On top of a servo motor, this housing carries the power receptacle and hides the joints behind it; it must keep out water to IP67 and earth the receptacle's shell to the bare aluminium frame. From its centre on the frame's flat top, four M3 threads lie on a 44 x 57 mm rectangle, long side along the motor; three leads come up through an 18 x 5 slot 24.7 mm to the rear, a fourth starts at an earth screw 5.6 mm high, 18 mm to the front and 16 aside, and the frame ends 33 mm to the rear, where the next piece must not be touched. The receptacle has a 38 mm square flange, M3 screws on a 29.4 mm square, a 29 mm barrel, solder cups reaching 11.8 mm below the flange and a rubber gasket under it, 0.8 mm thick when squeezed; its seat may be up to 30 mm above the frame, each 2.2 mm lead needs 100 mm of slack inside, and we build 20,000 a year.

The slack sets the shape. One turn at 18 mm radius stores 113 mm of lead, so the lower part is a drum of 64 mm, cut to 53 mm wide and 15 mm high. A 40 mm square tower on it lifts the receptacle's seat to 22 mm, which keeps the solder cups about 11 mm above the frame. The tower's 30 mm hole lets the leads be pulled out and soldered in the open.

It is die cast in A380 with a 2.5 mm roof, drafted walls, and bosses under the tower for the four M3 threads. The seal faces are milled.

Underneath, four corner feet stand metal to metal on the frame. They carry the earth and set a 0.8 mm gap for a flat gasket inside a 66 mm circle. The plate is relieved beyond 31.8 mm to the front and rear of its centre, so it never rests on the piece behind the frame. The receptacle's shell stands on rubber, so its four screws earth it to this housing, with serrated washers under their heads that bite through the paint.

CAD program (build123d, mm):

```python
"""Connector box."""

import functools
import math
from build123d import *

SIDE = 100
BOX_SCREWS, BOX_EAR, BOX_PLATE_T = (44, 57), 5.5, 4
DRUM_D, DRUM_W, DRUM_TOP, BOX_WALL = 64, 53, 15, 2.5
TOWER, TOWER_R, TOWER_TOP, TOWER_HOLE = 40, 3.5, 22, 30
POWER_PITCH = 29.4
GASKET_GAP = 0.8
GASKET_SEAT_D = 66
BOX_FEET_END = 31.8
STOCK, FACE_STOCK = 0.5, 0.8  # on the castings
PITCH = {2.5: 0.45, 3: 0.5, 4: 0.7, 5: 0.8}
POWER_TAP = (3, 6.5, 7.5)


def pinwheel(x, y):
    return [(x, y), (-y, x), (-x, -y), (y, -x)]


def corners(w, h):
    return pinwheel(w / 2, h / 2) if w == h else [(w / 2, h / 2), (-w / 2, h / 2), (-w / 2, -h / 2), (w / 2, -h / 2)]


FOOT = (Align.CENTER, Align.CENTER, Align.MIN)


def outline(points, plane=Plane.XY):
    """A polygon through (u, v) or (u, v, corner radius)."""
    with BuildSketch(plane) as sketch:
        flat = [p[:2] for p in points]
        Polygon(*flat, align=None)
        for u, v, radius in (p for p in points if len(p) == 3):
            fillet(sketch.vertices().sort_by_distance((u, v, 0))[0], radius)
    return sketch.sketch


def half_section(points):
    """The half section (r, z) of a round piece."""
    return outline(points, Plane.XZ)


def drill_point(d):
    return d / 2 * math.tan(math.radians(20))


@functools.cache
def tapped_hole(d, tapped, drilled):
    """A blind thread with its chamfered mouth on z = 0, running to -z."""
    core = d - PITCH[d]
    with BuildPart() as hole:
        revolve(half_section([(0, 0), (d / 2 + 0.2, 0), (d / 2, -0.2), (d / 2, -tapped), (core / 2, -tapped), (core / 2, -drilled), (0, -drilled - drill_point(core))]), Axis.Z)
    return hole.part


def facing_front(z):
    """A face at z that looks down at the frame, as a place for what is cut into it."""
    return Pos(0, 0, z) * Rot(180, 0, 0)


def from_rear(z, spots):
    return [Pos(x, y, z) for x, y in spots]


CLEAR = SIDE  # a radius outside every housing


def drum_outline(inset):
    with BuildSketch() as sketch:
        Circle(DRUM_D / 2 - inset)
        Rectangle(DRUM_W - 2 * inset, 2 * DRUM_D, mode=Mode.INTERSECT)
        fillet(sketch.vertices().filter_by(lambda v: abs(v.Y) > 1), 10 - inset)
    return sketch.sketch


BOX_PLATE = (BOX_SCREWS[0] + 2 * BOX_EAR, BOX_SCREWS[1] + 2 * BOX_EAR)
BOX_BOTTOM = -FACE_STOCK


@functools.cache
def connector_box_casting():
    ceiling, roof = DRUM_TOP - BOX_WALL, TOWER_TOP - BOX_WALL
    with BuildPart() as room:
        extrude(Pos(0, 0, BOX_BOTTOM) * drum_outline(BOX_WALL - 0.2), ceiling - BOX_BOTTOM, dir=(0, 0, 1), taper=3)
        fillet(room.edges().group_by(Axis.Z)[-1], 3)
        with BuildSketch(Plane.XY.offset(ceiling)):
            RectangleRounded(TOWER - 2 * BOX_WALL - 0.5, TOWER - 2 * BOX_WALL - 0.5, 3)
        extrude(amount=roof - ceiling, taper=3.5)
        with Locations(from_rear(ceiling, corners(POWER_PITCH + 0.6, POWER_PITCH + 0.6))):  # bosses for the receptacle's screws
            Cone(3.6, 4, roof - ceiling, align=FOOT, mode=Mode.SUBTRACT)
        with Locations((0, 0, roof)):
            Cone(TOWER_HOLE / 2 + 0.3, TOWER_HOLE / 2, BOX_WALL + STOCK, align=FOOT)
    with BuildPart() as casting:
        with BuildSketch(Plane.XY.offset(BOX_BOTTOM)):
            RectangleRounded(*BOX_PLATE, BOX_EAR)
        extrude(amount=BOX_PLATE_T - BOX_BOTTOM, taper=3)
        extrude(Pos(0, 0, BOX_PLATE_T) * drum_outline(0), DRUM_TOP - BOX_PLATE_T, dir=(0, 0, 1), taper=1.5)
        fillet(casting.edges().group_by(Axis.Z)[-1], 5)
        with BuildSketch(Plane.XY.offset(DRUM_TOP - 1)):
            RectangleRounded(TOWER + 0.4, TOWER + 0.4, TOWER_R + 0.2)
        extrude(amount=TOWER_TOP + STOCK - DRUM_TOP + 1, taper=1.8)
        fillet(casting.edges(Select.NEW), 0.8)
        add(room.part, mode=Mode.SUBTRACT)
    return casting.part


with BuildPart() as box:
    add(connector_box_casting())
    with Locations(facing_front(0), Pos(0, 0, TOWER_TOP)):
        Cylinder(CLEAR, FACE_STOCK, align=FOOT, mode=Mode.SUBTRACT)
    with BuildSketch():  # seat for the gasket; the ends stay clear of the piece behind the frame
        Circle(CLEAR)
        Rectangle(CLEAR, 2 * BOX_FEET_END, mode=Mode.SUBTRACT)
        Circle(GASKET_SEAT_D / 2)
    extrude(amount=GASKET_GAP, mode=Mode.SUBTRACT)
    with Locations(corners(*BOX_SCREWS)):
        Cylinder(3.4 / 2, BOX_PLATE_T, align=FOOT, mode=Mode.SUBTRACT)
    with Locations(from_rear(TOWER_TOP, corners(POWER_PITCH, POWER_PITCH))):
        add(tapped_hole(*POWER_TAP), mode=Mode.SUBTRACT)

result = box.part
```
